Two removable plastic shells, 6 mm thick, meet along the top of a simulator cabin's rear. We need the fixed rib under that seam, which stays on the cabin when a shell comes off. In the middle plane, from the floor under the machine's centre, the skin's outer line runs from a roof bow at x 325, z 2385 through 550/2372, 900/2278 and 1165/2065 to 1345/1800, where a lower rib takes over. Each shell has a 12 mm flange that bolts against the rib. Six M6 × 50 bolts pass through, 32 mm under the skin's outer line and roughly 190 mm apart, from x = 550 on; washers and nut take 10 mm of their length. The shells are ABS and see 10 to 35 °C. UL 94 V-0 applies, and six ribs are needed a year.

Over 1.2 m of seam, a steel or plywood rib would grow less than the shells and drag on the bolts. The rib is therefore flame-retardant ABS like them. It is routed from 12 mm flat sheet, which needs no tooling.

With two 12 mm flanges, washers and nut, the stack is 46 mm and suits the 50 mm bolt. The outer edge follows the skins' inner face with 0.1 mm between, so it backs the seam and keeps the two shells level with each other. The inner edge lies 50 mm under the outer line. That leaves a rib about 44 mm deep, with 18 mm of material inboard of the bolts' centres.

The bolt holes are 8 mm, which gives each M6 bolt 1 mm all round to set the shells to their seams. The front end butts against the roof bow and the lower end against the next rib. Both ends are glued there, with 0.1 mm left for the glue, and this holds the rib when the shells are off.

The part in FreeCAD (millimetres):

```python
"""Tail spine. Stays on the cabin, and backs the seam between the rear shells.
Drawn lying flat: x runs toward the tail from the machine's centre, y is the height above the floor (the brief's z),
and z is the thickness, from 0 to 12; the cabin's middle plane lies at z = 6."""

import math
import FreeCAD as App
import Part
from FreeCAD import Vector

Z = Vector(0, 0, 1)
SIDES = (-1, 1)
RIB_T = 12
RIB_W = 50
BOND = 0.1
KEEL_LAP = 370
HALF_WIDTH = 850
WIDEST_X, WIDEST_Z, SIDE_RISE_R, SIDE_PLAN_R = 370, 1280, 4500, 16000
WALL = 6
CREASE_BLEND, CROWN_STEPS = 42, 16  # the crown is laid in narrow strakes
OUTLINE = [
    (600, 704, 600, 905), (250, 704, 250, 910), (-100, 712, -100, 918), (-400, 724, -390, 928),
    (-570, 648, -562, 882), (-740, 548, -735, 765), (-950, 512, -912, 698), (-1175, 560, -1087, 722),
    (-1335, 685, -1205, 832), (-1435, 865, -1238, 963), (-1465, 1080, -1228, 1085), (-1445, 1250, -1200, 1207),
    (-1365, 1410, -1128, 1348), (-1275, 1525, -1063, 1459), (-1185, 1635, -1015, 1590), (-1105, 1830, -948, 1731),
    (-1005, 2015, -872, 1862), (-865, 2135, -755, 1962), (-600, 2232, -532, 2032), (-250, 2325, -230, 2098),
    (150, 2382, 130, 2163), (550, 2372, 490, 2188), (900, 2278, 768, 2095), (1165, 2065, 996, 1903),
    (1345, 1800, 1140, 1690), (1485, 1540, 1214, 1500), (1562, 1260, 1238, 1300), (1528, 985, 1210, 1102),
    (1400, 810, 1130, 967), (1200, 720, 1006, 912), (920, 704, 838, 904),
]
BELT_Z = 1050
BELT_KNEE_X = 790
BELT_RISE = 30
BELT_R = 650
HOOP_X, LEAN_ANGLE = 405, 4  # the roof bow leans forward; LEAN is its frame, with the bow's middle at x = 0
LEAN = App.Placement(Vector(HOOP_X, 0, BELT_Z), App.Rotation(Vector(0, 1, 0), -LEAN_ANGLE))
SHELL_HOLE = 8
RIDGE_STATIONS = (21, 25)
RIDGE_BOLT_COUNT = 8
RIDGE_BOLT_DEPTH = 32
BOW_T = 25


def side_y(x, z):
    """Half the cabin's width on its side panel."""
    ring = SIDE_PLAN_R - SIDE_RISE_R + math.sqrt(SIDE_RISE_R**2 - (z - WIDEST_Z) ** 2)
    return math.sqrt(ring**2 - (x - WIDEST_X) ** 2) - SIDE_PLAN_R + HALF_WIDTH


def crown(station, share):
    """Point on the skin at one station, at a share of the way from the middle to the crease."""
    x0, z0, x1, z1 = station
    k = 0.12 * share + 0.35 * share**2 + 0.53 * share**4  # the first term is draft at the middle seam
    return Vector(x0 + (x1 - x0) * k, -share * side_y(x1, z1), z0 + (z1 - z0) * k)


def loop_through(points):
    curve = Part.BSplineCurve()
    curve.interpolate(Points=points, PeriodicFlag=True, Parameters=[float(k) for k in range(len(points) + 1)])
    return curve


def belt_line(rise):
    """The joint between tub and upper body in the side view, moved up by rise: upper end of the knee, tail."""
    a = math.radians(BELT_RISE)
    centre = Vector(BELT_KNEE_X - BELT_R * math.tan(a / 2), BELT_Z + BELT_R, 0)
    end = centre + Vector(math.sin(a), -math.cos(a), 0) * (BELT_R - rise)
    return [end, end + Vector(math.cos(a), math.sin(a), 0) * 900]


def faint_line(shift):
    return [Vector(p.x, p.z, 0) for p in (LEAN.multVec(Vector(shift, 0, z)) for z in (-200, 1380))]


def room(y, depth):
    """The room inside the skin in the side view, y to the left of the middle and depth under the skin."""
    rings = []
    for side in SIDES:  # the strake over the middle seam lies between these two rings
        ring, across = [], []
        for station in OUTLINE:
            last = 1 - CREASE_BLEND / (crown(station, 1) - crown(station, 0.99)).Length / 100
            share = side * last * 0.5 / (CROWN_STEPS - 0.5)
            ring.append(crown(station, share))
            across.append(crown(station, share + 0.01) - crown(station, share - 0.01))
        loop = loop_through(ring)
        rings.append([
            p + loop.getD1(k)[1].cross(t).normalize() * depth
            for k, (p, t) in enumerate(zip(ring, across))
        ])
    points = [a + (b - a) * ((a.y + y) / (a.y - b.y)) for a, b in zip(*rings)]
    edge = loop_through([Vector(p.x, p.z, 0) for p in points]).toShape()
    return Part.Face(Part.Wire([edge]))


def ridge_bolts():
    """In the side view, from the roof down the tail; the last two pass through the lower rib, not this one."""
    ridge = loop_through([Vector(x, z, 0) for x, z, _, _ in OUTLINE])
    start, end = RIDGE_STATIONS
    step = ridge.length(start, end) / (RIDGE_BOLT_COUNT - 1)
    spots = []
    for k in range(RIDGE_BOLT_COUNT):
        p, tangent = ridge.getD1(ridge.parameterAtDistance(step * k, start) if k else start)
        spots.append(p + tangent.cross(Z).normalize() * RIDGE_BOLT_DEPTH)
    return spots


SPINE_HOLES = [Part.makeCylinder(SHELL_HOLE / 2, RIB_T + 0.3, p) for p in ridge_bolts()[:-2]]

# all that lies behind the roof bow's seam and above the belt line
seam = faint_line(BOW_T / 2 + BOND)
knee, tail = belt_line(KEEL_LAP + BOND)
zone = Part.Face(Part.makePolygon([*seam, Vector(tail.x, seam[1].y, 0), tail, knee, seam[0]]))

# a rib along the middle seam; its outer face lies RIB_T / 2 from the middle
rib = room(RIB_T / 2, WALL + BOND).extrude(Z * RIB_T)
rib = rib.cut(room(0, RIB_W).extrude(Z * RIB_T))
rib = rib.common(zone.extrude(Z * RIB_T))

result = rib.cut(SPINE_HOLES)
Part.show(result)
```
